The nose camera of our quadcopter tilts by hand, from level to 40° down, and must stay where it is put. You are designing its shell; 200,000 a year.

Zero is on the tilt axis, in the middle; forward is the line of sight. The camera module is a 5 x 5 x 2.6 mm block with a barrel in front, 3.9 across and 1.9 long. It goes in from behind. A rear cover seats 2.2 mm behind the axis, with an oval lip 10.4 x 7.0 mm that reaches 1.4 forward.

The hull's side walls are 12.7 mm apart, with 5.5 mm of room above the axis. Ribs ahead of the axis limit the upper corners to 2.5 mm high beyond 5.2 mm from the middle. Round seats in the walls, 3.64 mm across, are centred 6.95 mm out, end at 7.65 and take O-rings of 2 mm bore and 1 mm cord.

The lens should not touch the ground in a crash.

An oval of 12.4 x 9 mm uses the width between the walls and drops away at the corners, where the ribs come down. It is an ABS moulding drawn along the line of sight, so the cavity for the module and the sunk face need no slides.

Two stubs of 2.1 mm reach 7.5 mm each way. They stretch the O-rings slightly, and the seats squeeze the cord to 0.77 mm. That friction holds the tilt without a screw or spring.

The module stops against a 0.95 mm front wall, with its barrel through a 4.1 mm hole. Two ribs, 5.2 mm apart, centre the block while the glue sets. The front wall is sunk 1.15 mm behind the rim, so the rim stands 0.2 mm proud of the barrel and touches a flat floor first.

The open rear is 10.5 x 7.1 mm, an easy fit for the cover's lip.

The part in CadQuery (millimetres):

```python
"""Camera housing. The origin lies on the tilt axis, +z is forward along the line of sight, and +y is up."""

import cadquery as cq

WALL = 0.95
GAP = 0.1  # between mouldings that nest or run
CAMERA_A, CAMERA_B, CAMERA_FRONT, CAMERA_BACK = 6.2, 4.5, 4.9, 2.2
STUB_D = 2.1
STUB_END = 7.5
SENSOR = 5
BARREL_D = 3.9
CAMERA_FACE = CAMERA_FRONT - 2.1


def oval(*levels):
    """A solid through ovals of the housing's shape, at levels of (z, inset)."""
    rings = [
        cq.Workplane("XY", origin=(0, 0, z)).ellipse(CAMERA_A - inset, CAMERA_B - inset).val()
        for z, inset in levels
    ]
    return cq.Workplane(obj=cq.Solid.makeLoft(rings, True))


stubs = (
    cq.Workplane("YZ", origin=(-STUB_END, 0, 0))
    .circle(STUB_D / 2)
    .extrude(2 * STUB_END)
    .edges("%CIRCLE")
    .chamfer(0.25)
)

camera_skin = (
    oval((-CAMERA_BACK, 0.05), (0, 0), (CAMERA_FRONT - 1, 0.08), (CAMERA_FRONT - 0.35, 0.3), (CAMERA_FRONT, 0.8))
    .cut(oval((CAMERA_FACE + WALL, 1.95), (CAMERA_FRONT + 0.5, 1.7)))
    .union(stubs)
)

ribs = (
    cq.Workplane("XY", origin=(0, 0, CAMERA_FACE + 0.3))
    .rarray(SENSOR + 2 * GAP + 1.05, 1, 2, 1)
    .rect(1.05, 2.4)
    .extrude(-2.1, taper=1)
)

barrel_hole = (
    cq.Workplane("XY", origin=(0, 0, CAMERA_FACE))
    .circle(BARREL_D / 2 + GAP)
    .extrude(WALL)
)

camera_room = (
    oval((-CAMERA_BACK, WALL), (-CAMERA_BACK + 1.5, WALL), (CAMERA_FACE, WALL + 0.06))
    .cut(ribs)
    .union(barrel_hole)
)

result = camera_skin.cut(camera_room)
```
